We need a propeller that turns anticlockwise, seen from above, on a multi-rotor aircraft whose rotor axes are 275 mm apart. It must give 7.7 N at 7,100 rpm for about 0.13 N m, and hover on as little power as it can. It drops over a stud 8 mm across and 6.5 mm high, with two flats 6.4 mm apart, and rests on the motor's 25 mm top. An M6 nut, 11 mm across flats, presses on it with 600 N. The motor is 27 mm across just below that face. Owners break and replace these often, so it has to be cheap at 60,000 a year. No edge under 0.6 mm can be made here.

Hover power falls as the disc grows, so I go to 254 mm, which leaves 21 mm to the next disc. The propeller is moulded in one piece from PA6 with 30 % glass, for stiffness at a low price.

From half the radius outward the blade follows a pitch of 114 mm. Its chord is widest, 26 mm, at radius 62. The nose is round and the trailing edge is 0.6 mm thick, the least allowed. The blade is 3.3 mm thick at radius 16, where half the thrust, 3.85 N acting about 74 mm further out, bends it to some 30 MPa. It dips below the hub's face only well outside the motor.

The hub is 13 mm across and 7.5 mm high, 1 mm taller than the stud's seat, so the nut clamps it. Its bore has 0.1 mm of play and its flats 0.2 mm. Of two dimples on top, one keeps the gate's stub clear of the nut and the other keeps the balance. Both are 1.8 mm across, which leaves a wall of 0.6 mm toward the bore, the least allowed, and 0.73 mm on the outer side. At 2.2 mm across these walls would thin to 0.4 and 0.53 mm, and both would miss the limit.

The model, in CadQuery:

```python
"""Propeller CCW."""

import math
import cadquery as cq

DRAFT = 1
STUD_D = 8
STUD_FLATS = 6.4
HUB_D, HUB_H, HUB_PLAY, FLATS_PLAY = 13, 7.5, 0.1, 0.2
DIMPLE_AT, DIMPLE_D, DIMPLE_DEPTH = 4.8, 1.8, 0.7  # leaves a 0.6 mm wall to the bore's flat
BLADE_LAND = 0.6  # the trailing edge, as thin as this mould fills
BLADE = (
    (4.6, 3.6, -3.6, 4.0, 3.5, 4.6),
    (9, 5.0, -3.6, 5.0, 2.7, 4.2),
    (16, 7.2, -3.4, 6.1, 1.6, 3.3),
    (25, 9.6, -5.2, 6.7, 0.0, 2.8),
    (35, 11.2, -9.6, 6.8, -1.8, 2.5),
    (47, 12.4, -11.8, 6.7, -2.0, 2.3),
    (62, 13.0, -12.0, 6.4, -0.9, 2.1),
    (78, 13.0, -11.0, 6.1, 0.5, 1.9),
    (94, 12.0, -9.0, 5.8, 1.7, 1.6),
    (108, 9.8, -6.6, 5.5, 2.7, 1.5),
    (119, 6.8, -4.4, 5.1, 3.4, 1.3),
    (127, 3.6, -2.6, 4.8, 3.9, 1.2),
)


def lean(height, angle=DRAFT):
    return height * math.tan(math.radians(angle))


CHORD_STEPS = (0, 0.01, 0.05, 0.15, 0.3, 0.5, 0.75, 1)


def blade_line(row, side, hand):
    """Points across a blade from its leading edge: the upper face (side 1), the lower (-1) or the camber line (0)."""
    radius, lead, trail, lead_z, trail_z, thick = row
    camber = 0.04 * (lead - trail) * min(radius / 35, 1)
    points = []
    for t in CHORD_STEPS:
        belly = 2.969 * math.sqrt(t) - 1.26 * t - 3.516 * t**2 + 2.843 * t**3 - 1.036 * t**4  # the NACA four-digit thickness, with its round nose
        z = lead_z + (trail_z - lead_z) * t + 4 * camber * t * (1 - t) + side * (thick * belly + BLADE_LAND * t**2) / 2
        points.append(cq.Vector(radius, hand * (lead + (trail - lead) * t), z))
    return points


def blade_curve(points):
    return cq.Edge.makeSpline(points, parameters=[t**0.55 for t in CHORD_STEPS])


def propeller_hub():
    rim, end = HUB_D / 2, HUB_D / 2 - lean(HUB_H / 2)
    hub = (
        cq.Workplane("XZ")
        .polyline([(0, 0), (end, 0), (rim, HUB_H / 2), (end, HUB_H), (0, HUB_H)])
        .close()
        .revolve(360, (0, 0), (0, 1))
    )
    bore = (
        cq.Workplane("XY")
        .circle((STUD_D + HUB_PLAY) / 2)
        .extrude(HUB_H)
        .intersect(cq.Workplane("XY").box(STUD_FLATS + FLATS_PLAY, HUB_D, HUB_H, centered=(True, True, False)))
    )
    hub = hub.cut(bore)
    # One dimple keeps the gate's stub clear of the nut, the other keeps the balance
    for x in (DIMPLE_AT, -DIMPLE_AT):
        dimple = cq.Solid.makeCone(
            DIMPLE_D / 2 - lean(DIMPLE_DEPTH, 10),
            DIMPLE_D / 2,
            DIMPLE_DEPTH,
            pnt=cq.Vector(x, 0, HUB_H - DIMPLE_DEPTH),
        )
        hub = hub.cut(cq.Workplane(obj=dimple))
    return hub


hand = 1

sections = []
for row in BLADE:
    upper, lower = blade_line(row, 1, hand), blade_line(row, -1, hand)
    sections.append(
        cq.Wire.assembleEdges([blade_curve(upper), cq.Edge.makeLine(upper[-1], lower[-1]), blade_curve(lower)])
    )
blade = cq.Workplane(obj=cq.Solid.makeLoft(sections))
hub = propeller_hub()
prop = hub.union(blade).union(blade.rotate((0, 0, 0), (0, 0, 1), 180))

result = prop
```
